At the bottom of its stroke, a robot's 16 mm lifting shaft is caught by a collar that lands on a rubber pad. The pad, 30 mm across with an 18 mm hole, is to be glued on top of this part. Three posts with M4 threads in their tops carry it, evenly spaced on a 56 mm circle about the shaft; the screw heads of a spinning wheel end 4 mm below the posts' tops. A hood leaves a 70 mm circle. An overrun at full speed lands with about 8.4 kN, by estimate, and the part must not stay bent. We need 1,500 a year, for dry indoor use.

The blow comes down on the pad at a mean radius of about 12 mm, and the posts stand at 28 mm, so the plate bends over a 16 mm overhang. In a 6 mm plate of 66 mm diameter the section through a screw hole bears 8.4 kN × 15.7 mm / 2π = 21 N m over 117 mm³, which is 180 MPa on average. But in a flat ring the stress rises toward the bore. At its edge only 6² / 6 × 9 × ln(33 / 9) = 70 mm³ counts, which gives 300 MPa, and standing on three posts instead of a full ring adds perhaps a sixth. That makes 350 MPa, and S355 yields at 355 MPa: it holds, with nothing to spare. A harder blow would at first stretch only the skin at the bore's edge; the section through a hole gives way as a whole at 1.5 × 117 mm³ × 355 MPa = 62 N m.

It is flat, so it is laser cut from sheet, then drilled, tumbled and zinc plated. The middle hole is 18 mm, like the pad's, and leaves 1 mm round the shaft. Three 4.5 mm holes take the screws into the posts. The plate stays flat underneath, so the whole 4 mm to the turning screw heads is kept.

CAD program (CadQuery, mm):

```python
"""Stop plate. Stands on three posts over the spinning wheel, and carries the rubber pad."""

import math
import cadquery as cq

CLEAR = {3: 3.4, 4: 4.5, 5: 5.5, 6: 6.6, 8: 9.0}


def circle_of(count, d, start=0.0, x=0.0):
    """Points evenly spaced on a circle of diameter d about (x, 0)."""
    turns = [math.radians(start + 360 * k / count) for k in range(count)]
    return [(x + d / 2 * math.cos(a), d / 2 * math.sin(a)) for a in turns]


PAD_BORE = 18
RING_CIRCLE = 56
STOP_POSTS = circle_of(3, RING_CIRCLE, 60)
STOP_PLATE_D = 66
STOP_PLATE_T = 6

result = (
    cq.Workplane("XY")
    .circle(STOP_PLATE_D / 2)
    .circle(PAD_BORE / 2)
    .pushPoints(STOP_POSTS)
    .circle(CLEAR[4] / 2)
    .extrude(STOP_PLATE_T)
)
```
